Two arms carry the tool of a mine clearer. Their heads must be tied together so that they move as one, and the same member has to carry the two cylinders that tilt the tool.

Measure from the machine's centre plane. The heads' flat inner sides are at ±448.5 mm, and each offers a free area 130 mm square, with corners rounded to 15 mm, for the joint. The cylinders' brackets sit at ±250 mm, each pair spanning 94 mm, and reach down and back from the member. Each cylinder pushes with 35 kN, roughly along the arms, on a line that passes up to 155 mm below the middle of the free area. Both push together.

It is exposed to stones, mud and blast from below. One is needed per machine, 60 a year.

The cylinders bend the member and twist it at once, which calls for a closed section. I take square tube in S355, 120 x 120 x 8 mm, and saw it square to 897 mm, exactly the distance between the heads. Nothing else is done to it, so it costs one saw cut each end.

Each cylinder acts 198.5 mm from the nearer head. Bending is 35 x 0.1985 = 7 kN m, which gives about 60 MPa. The twist toward each end is 35 x 0.155 = 5.4 kN m, or 27 MPa of shear. Together that is some 75 MPa, low enough for welded brackets under loads that reverse all day. An open channel of the same size would twist far more.

The 120 mm sides leave 5 mm all round on the 130 mm joint area for a fillet weld. They also give the brackets flat faces behind and below to sit against.

The part in OpenSCAD (millimetres):

```openscad
// Cross beam, drawn along Z from one head's inner side; the machine's centre plane lies at Z = 448.5.

$fn = 96;

HEAVY = 10;
PLATE = 8;
ARM_MIDDLE = 520;
INNER_ARM = [120, 180, 12, 1070];
HEAD_SHIM = 1.5;  // each head goes onto its arm with this play a side; shims (0.5 to 2.5) then fill it under the bolts
HEAD_GAP = INNER_ARM[0] + 2 * HEAD_SHIM;
HEAD_WIDTH = HEAD_GAP + 2 * HEAVY;
BEAM = [120, 120, PLATE, 2 * ARM_MIDDLE - HEAD_WIDTH];

module rounded_rectangle(width, height, radius) {
    offset(r = radius)
        square([width - 2 * radius, height - 2 * radius], center = true);
}

module box_tube(width, height, wall, length) {
    linear_extrude(height = length)
        difference() {
            rounded_rectangle(width, height, 2 * wall);
            rounded_rectangle(width - 2 * wall, height - 2 * wall, wall);
        }
}

box_tube(BEAM[0], BEAM[1], BEAM[2], BEAM[3]);
```
